A holding brake needs a fixed plate against which springs press its friction disc with 880 N. From the shaft axis, the friction ring touches it between radii 35 and 43, and the disc's sleeve, 55 mm across its corners, turns inside it; the plate rests on three 8 mm spacers on radius 48 at 0°, 120° and 240°, held by M4 screws, and must pass 13.7 N m into them. Other M4 screws, with 7 mm heads, must be reachable past it at 60°, 180° and 300° on the same radius. A plastic cover lies 6.3 mm beyond the spacers' ends, so nothing may stand higher; the cavity is 120 mm wide, and the yearly need is 5,000.

With 6.3 mm of height, a plate with screw heads on top won't fit, so the heads are sunk. I choose 5 mm of S235 with 90° countersinks 9 mm wide, which leaves 1.3 mm to the cover.

Between two screws the span is 83 mm. As a straight beam 15 mm wide, its width at the notches, with a third of the 880 N on it, the plate bends about 0.01 mm if its ends are held firmly and 0.07 mm if they are free to tilt. Whether the friction contact is even has to be tested.

The bore is 58 mm, 1.5 mm clear of the sleeve's corners. The outside is 108 mm, which leaves metal round the countersinks. Three open notches, 8.3 mm wide, let the other screws and their key past.

The plate is fine-blanked, drilled and countersunk, then ground on both faces, because its flatness goes straight into the brake's air gap. Phosphate protects it.

The model, in CadQuery:

```python
"""Counterplate."""

import math
import cadquery as cq

CLEARANCE = {2.5: 2.7, 3: 3.4, 4: 4.5, 5: 5.5}
BRAKE_SCREW_R, BRAKE_SCREWS, PLATE_SCREWS = 48, (60, 180, 300), (0, 120, 240)  # three fix the unit, three hold it together
PLATE_SINK_D = 9
COUNTER_T = 5
BRAKE_NOTCH = 8.3
COUNTER_D = 108
COUNTER_BORE = 58


def turn(point, degrees):
    c, s = math.cos(math.radians(degrees)), math.sin(math.radians(degrees))
    return (point[0] * c - point[1] * s, point[0] * s + point[1] * c)


def around(radius, angles):
    return [turn((radius, 0), angle) for angle in angles]


def notched_disc(d, angles, thickness):
    """Notched for the heads of the screws that fix the brake."""
    return (
        cq.Workplane("XY")
        .circle(d / 2)
        .extrude(thickness)
        .polarArray(BRAKE_SCREW_R + BRAKE_NOTCH, 0, 360, len(angles))
        .slot2D(3 * BRAKE_NOTCH, BRAKE_NOTCH)
        .cutBlind(thickness)
        .edges("|Z")
        .filter(lambda e: math.hypot(e.Center().x, e.Center().y) > d / 2 - 0.01)
        .fillet(1.5)
        .rotate((0, 0, 0), (0, 0, 1), min(angles))
    )


plate = (
    notched_disc(COUNTER_D, BRAKE_SCREWS, COUNTER_T)
    .faces(">Z")
    .workplane(origin=(0, 0, 0))
    .hole(COUNTER_BORE)
    .pushPoints(around(BRAKE_SCREW_R, PLATE_SCREWS))
    .cskHole(CLEARANCE[4], PLATE_SINK_D, 90)
)

result = plate
```
